- Holds the elbow motor of a robot on the floor of a tray in the upper arm, and lets a fitter tension its belt.
- Datum: motor axis on the tray's floor; the belt runs toward -x, to a pulley 200 away.
- Motor, below the floor line: pilot 50, four M4 on a 70 circle at 45°, 1.6 kg.
- Threads in the floor: M4 at x -38 and -10, y ±37.
- Tray: its end is round, radius 42.5 about the datum, and it widens toward the belt's far end.
- Adjustment: 3 mm in all, along the belt.
- Load: belt force 133 N at the peak plus tension, and the motor's weight at 3 g.
- One per robot, 400 a year.

This is a flat part with holes, so I laser cut it from S235, tap it and zinc plate it. At 5 mm thick it gives the motor's M4 screws seven turns of thread, and no nuts are needed.

A hole of 50.2 takes the motor's pilot, which carries the belt's pull, so the screws only clamp. Four slots 4.5 wide allow 3 of travel along the belt; moving the axis by 3 takes up 6 of belt length.

All four slots lie on the belt's side of the axis, where the tray is wider. At its round end there is no room for screws beside the motor, so the plate simply follows the tray there. It ends 37.5 from the axis, and with the plate slid fully back that end still clears the tray's wall by 3.5. Its sides come closer to the wall there, and they set the plate's width. At 85 wide they would clear it by 0.04, which is less than a laser holds, so a plate could jam before the belt is tight. The plate is therefore 84 wide, and its sides clear the wall by 0.54. The slots stay open to a hex key from above, so the belt is tensioned with the motor in place.

The part in FreeCAD (millimetres):

```python
"""J3 motor plate."""

import math
import FreeCAD as App
import Part
from FreeCAD import Vector

CLEAR = {3: 3.4, 4: 4.5, 5: 5.5, 6: 6.6, 8: 9, 10: 11}
PLATE_T, SLOT_TRAVEL = 5, 3  # motor plates
J3_SLOTS = [(x, y) for x in (-38, -10) for y in (-37, 37)]


def polar(r, angle, x=0, y=0):
    return x + r * math.cos(math.radians(angle)), y + r * math.sin(math.radians(angle))


def outline(circles):
    """A face bounded by arcs on circles (x, y, r), taken counter-clockwise, and the tangents between them."""
    normals = []
    for (x0, y0, r0), (x1, y1, r1) in zip(circles, circles[1:] + circles[:1]):
        turn = math.atan2(y1 - y0, x1 - x0) - math.acos((r0 - r1) / math.hypot(x1 - x0, y1 - y0))
        normals.append(math.degrees(turn))
    arcs = []
    for (x, y, r), start, end in zip(circles, normals[-1:] + normals, normals):
        middle = start + (end - start) % 360 / 2
        arcs.append([Vector(*polar(r, angle, x, y), 0) for angle in (start, middle, end)])
    edges = []
    for arc, following in zip(arcs, arcs[1:] + arcs[:1]):
        edges += [Part.Arc(*arc).toShape(), Part.LineSegment(arc[2], following[0]).toShape()]
    return Part.Face(Part.Wire(edges))


pilot, pcd, screw = 50, 70, 4
circles = [(-41, -37, 5), (-2, -2.5, 39.5), (-2, 2.5, 39.5), (-41, 37, 5)]  # 84 wide, to clear the tray's wall when slid fully back
slots = J3_SLOTS

r = max(CLEAR[screw], 0.72 * PLATE_T) / 2
cutouts = [[(x - SLOT_TRAVEL / 2, y, r), (x + SLOT_TRAVEL / 2, y, r)] for x, y in slots]

plate = outline(circles).extrude(Vector(0, 0, PLATE_T))
tools = [Part.makeCylinder((pilot + 0.2) / 2, PLATE_T)]
tools += [outline(cutout).extrude(Vector(0, 0, PLATE_T)) for cutout in cutouts]

# motor threads
for k in range(4):
    x, y = polar(pcd / 2, 45 + 90 * k)
    tools.append(Part.makeCylinder(screw / 2, PLATE_T, Vector(x, y, 0)))

result = plate.cut(tools)
Part.show(result)
```
